- Job: pass the force of three nested compression springs to the pull rod of a robot arm's balancer.
- Datum: the rod's shoulder, where its diameter drops from 50 mm to an M30x2 tail 56 mm long. Forward is toward the 50 mm part.
- A nut on the tail, 46 mm across flats and 24 mm high, draws the piston forward against the springs.
- Outer spring: 218 mm inside, 266 outside; its end lies 14 mm behind the datum. Full load 17 kN.
- Inner spring: 150 inside, 186 outside; end at the datum. 10.5 kN.
- Core spring: 112 inside, 140 outside; end 10 mm ahead of the datum. 6.5 kN.
- The outer and inner springs must stay centred.
- It slides 217 mm in an as-cast bore of 276 mm, which it mustn't touch; the rod is guided elsewhere.
- Closed, dry barrel.
- 300 a year.

Three spring ends at three levels call for a stepped disc, and every step is round, so I turn it from mild steel S235 and blacken it for the dry barrel.

The rim is 270 mm across. It backs the whole 266 mm spring and clears the cast bore by 3 mm all round. Steps of 215 and 147 mm enter the outer and inner springs with 1.5 mm of play each side and centre them. The core spring stands on the flat top of the last step.

The hole is 30.2 mm for the tail and opens to 54 mm ahead of the datum, so that the rod's shoulder seats on its floor. Behind the datum the disc is 26 mm thick, which leaves the nut its full thread and 6 mm over.

At 34 kN the springs bend the disc across a diameter with about 0.86 kN m. Over a section 185 x 26 mm that averages 41 MPa. The stress is higher beside the hole, but S235 leaves room for it.

CAD program (CadQuery, mm):

```python
"""Piston."""

import cadquery as cq

ROD_D = 50
ROD_THREAD = (30, 2, 34)
PISTON_D = 270
PISTON_WIDTH = 26
PISTON_BOSS = 10
PISTON_LEDGE = 14
OUTER_SPRING_WIRE, OUTER_SPRING_OUTSIDE = 24, 266
INNER_SPRING_WIRE, INNER_SPRING_OUTSIDE = 18, 186
LEAD_IN = 1

smallest = cq.selectors.RadiusNthSelector(0)

# the disc and the two steps that centre the springs
piston = (
    cq.Workplane("XY", origin=(0, 0, -PISTON_WIDTH))
    .circle(PISTON_D / 2)
    .extrude(PISTON_WIDTH - PISTON_LEDGE)
    .edges("%CIRCLE")
    .chamfer(LEAD_IN)
    .faces(">Z")
    .workplane()
    .circle((OUTER_SPRING_OUTSIDE - 2 * OUTER_SPRING_WIRE - 3) / 2)
    .extrude(PISTON_LEDGE)
    .faces(">Z")
    .edges()
    .chamfer(LEAD_IN)
    .faces(">Z")
    .workplane()
    .circle((INNER_SPRING_OUTSIDE - 2 * INNER_SPRING_WIRE - 3) / 2)
    .extrude(PISTON_BOSS)
    .faces(">Z")
    .edges()
    .chamfer(LEAD_IN)
)

# the bore for the rod's thread, with a recess for the rod
piston = (
    piston.faces(">Z")
    .workplane()
    .cboreHole(ROD_THREAD[0] + 0.2, ROD_D + 4, PISTON_BOSS)
    .edges(smallest)
    .chamfer(LEAD_IN)
    .faces(">Z")
    .edges(smallest)
    .chamfer(LEAD_IN)
)

result = piston
```
